Links a toothed belt to the carriage that it pulls. Datum: the carriage's top face, over the line of the belt's back; x along the belt, y back, z up, in mm.

- The carriage has M3 threads at x 0, y −26.3 and −16.3, and ends at y −4.3.
- Cap screws with heads of 5.5 diameter stand on it at x ±10.5, y −31.3 and −11.3.
- The belt is 6 wide, with its middle at z −11.5. Its back must lie on a flat face at y 0.
- A clamp plate 32 wide presses it there, with two M3 screws from behind at x ±11, z −5.5. There is no room for a spanner in front.
- A beam lies below at z −18.
- Pull along x: 40 N in use, 60 N at stall.
- 150 a year.

An L of 2 mm DC01 carries the belt round the carriage's end; it is laser cut, bent once and zinc plated.

The flat on the carriage is 12 mm wide. The screw heads beside it leave 15.5 mm, so it passes with 1.75 mm on each side. Two 3.4 mm holes fix it.

The leg goes down to z −15.5, 2.5 mm above the beam, and supports the belt's full width. It is 32 mm wide to back the whole clamp, and rises 2 mm further on each side of the bend. Two 4.2 mm holes take pressed-in M3 nuts, so the clamp needs no spanner.

The 12 mm neck at the bend is the weakest place, and it sets the sheet's thickness. The belt pulls about 12 mm below it and twists it with 60 × 12 N·mm at stall. DC01 can yield from 140 MPa in tension, which is 140 / √3 = 81 MPa in shear. In 1.5 mm sheet the neck would see about 87 MPa, 7% too much, and a single stall could leave it twisted. In 2 mm it sees about 50 MPa at stall and 33 MPa in use. The nuts, which stand 1.5 mm proud, clear the carriage by 0.8 mm.

CAD program (CadQuery, mm):

```python
"""Belt bracket."""

import math
import cadquery as cq

SHEET = 2  # in 1.5 a stall could twist the neck
BEAM_Z = 79
PULLEY_Y = 346
PULLEY_R = 6.1
BELT_W = 6
BELT_T = 0.6
BELT_Z = 85.5
CARRIAGE_T = 5
BELT_BRACKET_Y = (313, 323)
CLAMP_W = 32
CLAMP_X = 11
CLAMP_Z = 91.5
BLOCK_Z, BELT_Y = BEAM_Z + 13, PULLEY_Y - PULLEY_R - BELT_T
CLEAR = {2: 2.4, 2.5: 2.9, 3: 3.4, 4: 4.5, 5: 5.5, 6: 6.4}
CLINCH_HOLE = {3: 4.2, 4: 5.4}

CLAMP_BOTTOM = BELT_Z - BELT_W / 2 - 1


def make_belt_bracket():
    """The origin is on the carriage's top, over the belt's back."""
    t, z, x = SHEET, BLOCK_Z + CARRIAGE_T, 6
    toe = BELT_BRACKET_Y[0] - 5 - BELT_Y
    mid = math.sqrt(0.5)
    neck = (
        cq.Workplane("YZ")
        .moveTo(toe, 0)
        .lineTo(-2 * t, 0)
        .threePointArc((-2 * t + t * mid, -t + t * mid), (-t, -t))
        .lineTo(0, -t)
        .threePointArc((-2 * t + 2 * t * mid, -t + 2 * t * mid), (-2 * t, t))
        .lineTo(toe, t)
        .close()
        .extrude(x, both=True)
    )
    ear = [(x + t, -t), (x + t, 0), (CLAMP_W / 2, 0), (CLAMP_W / 2, CLAMP_BOTTOM - z)]
    leg = (
        cq.Workplane("XZ")
        .polyline(ear + [(-u, w) for u, w in reversed(ear)])
        .close()
        .extrude(t)
    )
    return (
        neck.union(leg)
        .copyWorkplane(cq.Workplane("XY"))
        .pushPoints([(0, y - BELT_Y) for y in BELT_BRACKET_Y])
        .circle(CLEAR[3] / 2)
        .cutBlind(t)
        .copyWorkplane(cq.Workplane("XZ"))
        .pushPoints([(s * CLAMP_X, CLAMP_Z - z) for s in (-1, 1)])
        .circle(CLINCH_HOLE[3] / 2)
        .cutBlind(t)
    )


result = make_belt_bracket()
```
